The crank of a slow toe exerciser carries a dial that sets its throw. Datum: the crank's front face on the shaft's axis; depths run rearward.

- Shaft: 6 mm in diameter, starting at depth 2, with a flat 2.5 mm from its axis centred at depth 7.7. Torque up to 1.5 N m.
- Dial: 43 mm across, lying on the front face, its axis 17.5 mm from the shaft's. Its spigot turns in a press-in bush, 12.04 mm outside and 2.9 long. A clip on the spigot starts at depth 4.1; a washer and shim 16 mm across, 1.1 mm together, fill the space ahead of it.
- A 2 mm locking pin passes through, 12 mm from the dial's axis, square to the line between the axes.
- The dial's scale needs a mark to read against.
- A rod loads the dial with 38 N, 35 mm from the shaft and 23 mm in front.
- Behind: a case 80 mm across, its front at depth 3.5 with a 54 mm opening, and a fixed plate at depth 11. Until the case is mounted, a key reaches the hub from below through a notch in the case's floor, open from depth 5.6 to 10.
- 200 a year.

The dial reaches 39 mm from the shaft, so a 79 mm disc reaches just past it and stays within the case's outline. Clip, washer and shim leave exactly 3 mm for the disc, which then runs 0.5 mm in front of the case.

The shaft needs more length than that to resist the rod's tilting load. A 16 mm hub runs back to depth 10.6, 0.4 mm short of the fixed plate, and holds the shaft over 8.6 mm. It passes the dial's washer with 1.5 mm to spare. The bore is blind, so its floor places the crank on the shaft. An M4 set screw at depth 7.7 bears on the flat.

The bush presses into a 12 mm hole, and the pin slides in one of 2.1 mm. A shallow line points at the dial just outside its rim, as the reading mark. I turn the disc from aluminium 6061-T6, mill the offset features and hard anodise it, because the dial rubs on its face. The shaft's bore, the bush's hole and the M4 thread are plugged for that: a coat 0.04 mm thick would narrow each bore by 0.04 mm, keep the shaft out and double the bush's press.

CAD program (build123d, mm):

```python
"""Crank disc."""

from math import cos, radians, sin
from build123d import *

TICK_W, TICK_DEPTH = 0.794, 0.4
DISC_D, DISC_T, HUB_D, HUB_DEPTH = 79, 3, 16, 10.6
THROW = 17.5  # from the crank's axis to the dial's; the rod's pin on the dial lies as far from the dial's axis, so the throw runs from 0 to 35
DISC_MARK = (-11, -5.5)
HUB_SCREW_DEPTH = 7.7
DIAL_BUSH_D = 12
INDEX_R = 12
INDEX_D = 2.1
SHAFT_D = 6
SHAFT_FROM = 2


def polar(r, angle):
    return r * cos(radians(angle)), r * sin(radians(angle))


LOW = (Align.CENTER, Align.CENTER, Align.MIN)
HIGH = (Align.CENTER, Align.CENTER, Align.MAX)


def rims(part, z):
    """The round edges that lie at height z, smallest first."""
    return part.edges().filter_by(GeomType.CIRCLE).filter_by_position(Axis.Z, z - 0.001, z + 0.001).sort_by(SortBy.RADIUS)


def ticks(marks, angles):
    """Radial ticks between two radii."""
    with BuildSketch() as scale_:
        for angle in angles:
            with Locations(polar(sum(marks) / 2, angle)):
                SlotCenterToCenter(marks[1] - marks[0], TICK_W, rotation=angle)
    return scale_.sketch


with BuildPart() as disc:
    Cylinder(DISC_D / 2, DISC_T, align=HIGH)
    Cylinder(HUB_D / 2, HUB_DEPTH, align=HIGH)
    chamfer(rims(disc, 0), 0.8)
    chamfer(rims(disc, -HUB_DEPTH), 0.4)
    with Locations((0, 0, -SHAFT_FROM)):
        Cylinder(SHAFT_D / 2, HUB_DEPTH, align=HIGH, mode=Mode.SUBTRACT)
    chamfer(rims(disc, -HUB_DEPTH)[0], 0.3)
    with Locations((THROW, 0)):
        Hole(DIAL_BUSH_D / 2)
    with Locations((THROW, -INDEX_R)):
        Hole(INDEX_D / 2)
    with Locations(Plane((0, 0, -HUB_SCREW_DEPTH), z_dir=(0, 1, 0))):
        Cylinder(4 / 2, HUB_D, align=LOW, mode=Mode.SUBTRACT)  # M4
    extrude(ticks(DISC_MARK, [0]), amount=-TICK_DEPTH, mode=Mode.SUBTRACT)

result = disc.part
```
